Whenever a feeder's breaker is on, this hook keeps the door shut. From its pivot (x right, z up) and the operator's face (y back), it turns on a 5 mm shaft with flats 4 mm apart, pulled by a 2 N spring from x 7.5, z 26; in front of it the cover's side wall, x 7 to 9, ends at y 11.5, and a slide runs behind it at y 20. A 6 mm pin on the handle, at x -2 and reaching back to y 14.5, stands at z 13 when off, dips to 10.5 for resetting and rises to 41 when on: it must hold the hook clear of the door's barb, which begins at x 11.5 between z -41 and -38, and let it in as it rises. The barb pulls forward with 100 x 368/140 = 263 N, yet a tool on the shaft must turn it away; 4,000 a year.

The hook is a flat plate of 2 mm DC01, laser-cut and zinc plated. It swings 16 degrees: when on it overlaps the barb by 5 mm, and when off it stands over 5 mm clear.

It lies at y 12 to 14, just behind the edge of the cover's wall. A pulled door therefore presses it onto the wall, and only the last 7.5 mm are unsupported, with the middle of the barb's pull 5 mm out. The load still twists the leg, with 3 x 263 x 5/(12.5 x 2²) = 79 MPa of shear. That leaves little reserve in DC01 and is to be tested; 1.5 mm sheet would see 140 MPa.

The edge that rides on the handle's pin stands upright at OFF from z 7 to 14.5, so the reset stroke does not turn the hook further. Above that a ramp lets it swing in as the pin rises.

Two 3 mm holes take pins that stop it on the cover's wall both ways; one also holds the spring.

The part in FreeCAD (millimetres):

```python
"""Door hook, as it stands when on. The pivot is at x 0, z 0; y 0 is the hook's front face, 12 behind the operator's face.
COVER_X, HOOK_AT and CAM_PIN_X count from the operator's origin, 35.5 left of the pivot and 88 below it."""

from math import cos, radians, sin, sqrt, tan

import FreeCAD as App
import Part
from FreeCAD import Vector

T = 2
PIN = 3
PIN_PLAY = 0.1
COVER_X = (-42.5, 44.5)
HOOK_AT = (35.5, 88)
HOOK_SWING = 16
HOOK_RELEASE, HOOK_STOP_Z = 11, 9.5  # a pin meets the cover's rim there, long before the hook's spring passes centre
HOOK_OUTLINE = [(-9, 3, 2), (-7, -7, 3), (6, -45, 1), (17, -45, 1), (14.5, -15, 20), (14.5, 35, 1), (4.5, 35, 1), (2, 22)]
HOOK_DWELL = (14.5, 7)  # below its ramp the hook's edge stands upright at OFF, so that the reset stroke turns it no further
HOOK_POST = (5.5, -7)
CAM_PIN_X = 33.5
CAM_PIN_D = 6
DEFEATER_D = 5
DEFEATER_FLATS = 4


def swung(point, angle):
    """A point of a piece that is turned by angle about its origin."""
    c, s = cos(radians(angle)), sin(radians(angle))
    return point[0] * c - point[1] * s, point[0] * s + point[1] * c


HOOK_STOP = swung((COVER_X[1] - T - PIN / 2 - HOOK_AT[0], HOOK_STOP_Z), HOOK_SWING + HOOK_RELEASE)


def front(point, y=0):
    """A point given in x and z, at depth y."""
    return Vector(point[0], y, point[1])


def outline(corners):
    """A polygon; a third number rounds that corner."""
    points, ends, arcs = [front(c) for c in corners], [], []
    for k, (corner, p) in enumerate(zip(corners, points)):
        radius = corner[2] if len(corner) > 2 else 0
        if not radius:
            ends.append((p, p))
            arcs.append(None)
            continue
        a = (points[k - 1] - p).normalize()
        b = (points[(k + 1) % len(points)] - p).normalize()
        half = a.getAngle(b) / 2
        start, end = p + a * (radius / tan(half)), p + b * (radius / tan(half))
        middle = p + (a + b).normalize() * (radius / sin(half) - radius)
        ends.append((start, end))
        arcs.append(Part.Arc(start, middle, end).toShape())
    edges = []
    for k, (start, end) in enumerate(ends):
        if (start - ends[k - 1][1]).Length > 1e-6:
            edges.append(Part.LineSegment(ends[k - 1][1], start).toShape())
        if arcs[k]:
            edges.append(arcs[k])
    return Part.Face(Part.Wire(edges))


dwell = [(*swung((CAM_PIN_X + CAM_PIN_D / 2 - HOOK_AT[0], z), HOOK_SWING), 2) for z in HOOK_DWELL]
hook = outline(HOOK_OUTLINE + dwell).extrude(Vector(0, T, 0))
pins = [Part.makeCylinder(PIN / 2, 3 * T, front(p, -T), Vector(0, 1, 0)) for p in (HOOK_POST, HOOK_STOP)]

# round hole with two flats, which stand upright at OFF
r = DEFEATER_D / 2
x = (DEFEATER_FLATS + PIN_PLAY) / 2
z = sqrt(r**2 - x**2)
p = [front(swung(q, HOOK_SWING), -T) for q in [(x, -z), (x, z), (0, r), (-x, z), (-x, -z), (0, -r)]]
defeater = Part.Wire([
    Part.LineSegment(p[0], p[1]).toShape(),
    Part.Arc(p[1], p[2], p[3]).toShape(),
    Part.LineSegment(p[3], p[4]).toShape(),
    Part.Arc(p[4], p[5], p[0]).toShape(),
])
hook = hook.cut(pins + [Part.Face(defeater).extrude(Vector(0, 3 * T, 0))])

result = hook
Part.show(result)
```
